- Upper half of a clamp that holds a spray lance under a drone. It must open without tools and stay attached.
- Datum: lance axis; x toward the screw, y up, z along the lance.
- Lance: 14 mm carbon tube, which lifts out upward.
- Lower half: 18 mm long, with its top face at y = -1. It holds a 3 mm pin at (-12.5, -4.5), across a slot 6.2 mm wide that is open beyond x = -8.4.
- An M4 thumb screw stands at x = 12.5; its 6 mm shoulder bears on the cap. Tightened by hand with 0.5 N·m, it pulls with about 625 N.
- Two such clamps must stop the lance from sliding under 100 N.
- Spray and dirt.
- 200 a year.

Pin and screw stand 12.5 mm either side of the lance, so a 625 N screw presses on the tube with twice that, 1,250 N. At a friction of 0.15 on both halves, one clamp holds about 375 N, to be confirmed by test.

The cap is milled from 6061 as an arch, 21 mm across and 18 mm long, reamed to 14.04 mm so that it bears evenly on the carbon. Its face ends at y = 1, which leaves a 2 mm gap to the lower half; the gap lets the screw squeeze the tube. Bare aluminium corrodes against wet carbon, so the cap is anodised, bore included. The layer narrows bore and eye by 0.01 to 0.02 mm, so both are reamed that much larger, and their sizes here hold after anodising.

The bore's edge beside the ear has a 1 mm chamfer, so that the cap swings open freely. A sharp edge there passes 6.93 mm from the lance's axis, 0.07 mm inside the tube's surface, and the play in pin and bores gives only about 0.045 mm. The chamfer brings it out to 7.01 mm.

On one side a 6 mm tongue reaches down into the slot. Its 7 mm eye turns on the pin and carries 625 N over about 24 mm², or 26 MPa. On the other side an ear 4.5 mm thick has a 4.5 mm clearance hole for the screw. Fillets of 3.2 mm join ear and tongue to the arch. The ear's fillet runs out to x = 10.6, but the screw's shoulder reaches in to x = 9.5, where the fillet stands 0.19 mm above the ear and would keep it from seating flat. So the hole has a 7 mm spot face, sunk 0.1 mm into the ear so that the whole seat is cut; 4.4 mm is left under the screw.

CAD program (CadQuery, mm):

```python
"""Lance cap. From the lance's axis. Its tongue swings on the clamp's pin, and the thumb screw draws its ear down."""

import math
import cadquery as cq

CLEAR = {2: 2.2, 3: 3.4, 4: 4.5}
LANCE_D = 14
CLAMP_T = 18
CLAMP_RING = 21
CLAMP_EAR = (17, 11)
CLAMP_SCREW_X = 12.5
CLAMP_SLIT = 2
CLAMP_FILLET = 3.2
CLAMP_PIN, CLAMP_PIN_D, CLAMP_EYE_R = (-12.5, -4.5), 3, 3.5  # the cap swings open, and the lance lifts out
CLAMP_TONGUE = 6
CLAMP_EYE_BORE = CLAMP_PIN_D + 0.05  # after anodising
CLAMP_RELIEF = 1  # chamfer on the bore's edge beside the ear, which clears the tube as the cap swings
CLAMP_SEAT_D, CLAMP_SEAT_SUNK = 7, 0.1  # spot face through the ear's fillet, for the screw's 6 mm shoulder


def polar(r, angle):
    return (r * math.cos(math.radians(angle)), r * math.sin(math.radians(angle)))


CLAMP_BORE = LANCE_D + 0.04  # after anodising

face, flank = CLAMP_SLIT / 2, CLAMP_PIN[0] + CLAMP_EYE_R
pin_x, pin_y = CLAMP_PIN
back = math.degrees(math.atan2(pin_y, pin_x) - math.acos((CLAMP_RING / 2 - CLAMP_EYE_R) / math.hypot(pin_x, pin_y)))  # the tongue's back is tangent to eye and ring
eye_x, eye_y = polar(CLAMP_EYE_R, back)

arch = (
    cq.Workplane("XY", origin=(0, 0, -CLAMP_T / 2))
    .circle(CLAMP_RING / 2)
    .extrude(CLAMP_T)
    .union(cq.Workplane("XY").box(*CLAMP_EAR, CLAMP_T, centered=(False, True, True)))
    .cut(
        cq.Workplane("XY", origin=(0, face - CLAMP_RING, 0))
        .box(3 * CLAMP_RING, CLAMP_RING, 2 * CLAMP_T, centered=(True, False, True))
    )
    .edges("|Z")
    .edges(cq.selectors.NearestToPointSelector((CLAMP_RING / 2, CLAMP_EAR[1] / 2, 0)))
    .fillet(CLAMP_FILLET)
)

tongue_plane = cq.Workplane("XY", origin=(0, 0, -CLAMP_TONGUE / 2))
tongue = (
    tongue_plane
    .polyline([
        (pin_x + eye_x, pin_y + eye_y),
        (flank, pin_y),
        (flank, -face),
        (flank + CLAMP_SLIT, face),
        polar(CLAMP_RING / 2, back),
    ])
    .close()
    .extrude(CLAMP_TONGUE)
    .edges("|Z")
    .edges(cq.selectors.NearestToPointSelector((flank, -face, 0)))
    .fillet(CLAMP_FILLET)
    .union(
        cq.Workplane("XY", origin=(pin_x, pin_y, -CLAMP_TONGUE / 2))
        .circle(CLAMP_EYE_R)
        .extrude(CLAMP_TONGUE)
    )
    .cut(
        cq.Workplane("XY", origin=(pin_x, pin_y, -CLAMP_TONGUE / 2))
        .circle(CLAMP_EYE_BORE / 2)
        .extrude(CLAMP_TONGUE)
    )
)

cap = (
    arch.union(tongue)
    .cut(cq.Workplane("XY", origin=(0, 0, -CLAMP_T / 2)).circle(CLAMP_BORE / 2).extrude(CLAMP_T))
    .edges("|Z")
    .edges(cq.selectors.NearestToPointSelector((CLAMP_BORE / 2, face, 0)))
    .chamfer(CLAMP_RELIEF)
)

knob = (CLAMP_SCREW_X, CLAMP_EAR[1] / 2 + 1, 0)
cap = (
    cap
    .cut(cq.Workplane("XZ", origin=knob).circle(CLEAR[4] / 2).extrude(CLAMP_EAR[1]))
    .cut(cq.Workplane("XZ", origin=knob).circle(CLAMP_SEAT_D / 2).extrude(1 + CLAMP_SEAT_SUNK))
)

result = cap
```
